Each front corner of a drone's guard plate carries two lamps, one above and one below. This piece holds one lamp and takes its heat away; 600 are needed a year.

- Lamp board: 33 x 19 x 1 mm, M2 screws at 5.5/7 and −14/−7 mm from its middle. It faces outward and 40° away from the guard's plane.
- The board's plug must be able to point either way, as the corner requires.
- Guard: 2 mm aluminium. Two M2.5 screws, 8.4 mm apart and 27 mm in from the guard's outer edge, pass through the upper bracket, the guard and the lower bracket. Between the screws and that edge the guard has an air slot, 12 mm wide and 7 mm deep, with its middle 9.5 mm from the screws' line.
- Heat: 8 W, in a propeller's inflow of about 65 W/m²K, in air of 40 °C. A cut-out on the board opens at 110 °C.
- One design for all four places.

Eight watts are too much for this piece alone. Board face, plate back and foot offer about 1,700 mm², and 8 / (65 × 0.0017) is 72 K, which at 40 °C reaches the cut-out. So the foot lies flat on the guard and uses its strips as well; I then expect about 45 K, to be tested.

That calls for a metal path without a joint: one strip of 1.5 mm aluminium, cut by laser and bent once. 5052 takes the 1.5 mm inside radius without cracking.

The plate, 34 x 19 mm, leans back over the foot at 50° to it, which aims the board as asked. The foot narrows toward its two screws, and a 12 x 7 mm slot in it lets the propeller draw air past the back of the plate.

The plate has four M2 threads, two for each way round of the board. Two of them start only 0.5 mm from the bend, which would distort holes cut in the flat strip, so all four are drilled and tapped after bending. With that, the same bracket serves left and right, above and below.

The model, in CadQuery:

```python
"""Lamp bracket. A plate that leans back over its foot, and holds and cools a lamp board on thermal paste; it is tapped for the board either way round.

Two stand foot to foot on the guard, with two screws through all three.
The origin lies on the guard's face at the start of the bend, 9 mm in from the guard's outer edge; y points inward, z away from the guard."""

import cadquery as cq

CLEAR = {2: 2.2, 2.5: 2.7, 3: 3.2, 4: 4.3}  # close clearance holes
LAMP_TILT = 50
LAMP_RISE = 8.5
LAMP_SHEET, LAMP_BEND, LAMP_PLATE, LAMP_CORNER = 1.5, 1.5, (34, 19), 2.5
LAMP_HOLES = [(5.5, 7), (-14, -7)]
LAMP_SCREW, LAMP_HEEL, LAMP_WINDOW = (4.2, 18), (8, 22), (12, 7, 8.5)  # half width and depth of the foot's end; width, depth and middle of its air way


def both_sides(corners):
    """A right half outline and its mirror image."""
    return [*corners, *[(-x, y) for x, y in reversed(corners)]]


LAMP_FACE = (
    cq.Workplane("XY", origin=(0, 0, LAMP_BEND + LAMP_SHEET))
    .transformed(rotate=(LAMP_TILT, 0, 0))
    .transformed(offset=(0, LAMP_RISE, LAMP_BEND + LAMP_SHEET))
)


def lamp_foot():
    """A lamp bracket's foot"""
    half = LAMP_PLATE[0] / 2
    return (
        cq.Workplane("XY")
        .polyline(both_sides([(half, 0), (half, LAMP_SHEET), LAMP_HEEL]))
        .close()
        .extrude(LAMP_SHEET)
        .edges("|Z and (not <Y)")
        .fillet(4)
    )


def lamp_holes():
    """Two screw holes, and a way for the propeller's air past the backs of both lamps."""
    width, depth, middle = LAMP_WINDOW
    return (
        cq.Workplane("XY")
        .pushPoints([(0, middle)])
        .slot2D(width, depth)
        .pushPoints(both_sides([LAMP_SCREW]))
        .circle(CLEAR[2.5] / 2)
        .extrude(LAMP_SHEET)
    )


LAMP_TAPS = [(way * u, way * v) for u, v in LAMP_HOLES for way in (1, -1)]

width, length = LAMP_PLATE
bend = (
    cq.Workplane("XZ")
    .center(0, LAMP_SHEET / 2)
    .rect(width, LAMP_SHEET)
    .revolve(
        180 - LAMP_TILT,
        (0, LAMP_BEND + LAMP_SHEET / 2, 0),
        (-1, LAMP_BEND + LAMP_SHEET / 2, 0),
    )
)
outline = (
    cq.Sketch()
    .push([(0, length / 2 - LAMP_RISE)])
    .rect(width, length)
    .reset()
    .vertices(">Y")
    .fillet(LAMP_CORNER)
)
plate = (
    LAMP_FACE.placeSketch(outline)
    .extrude(-LAMP_SHEET)
    .pushPoints(LAMP_TAPS)
    .hole(2, LAMP_SHEET)
)

result = lamp_foot().cut(lamp_holes()).union(bend).union(plate)
```
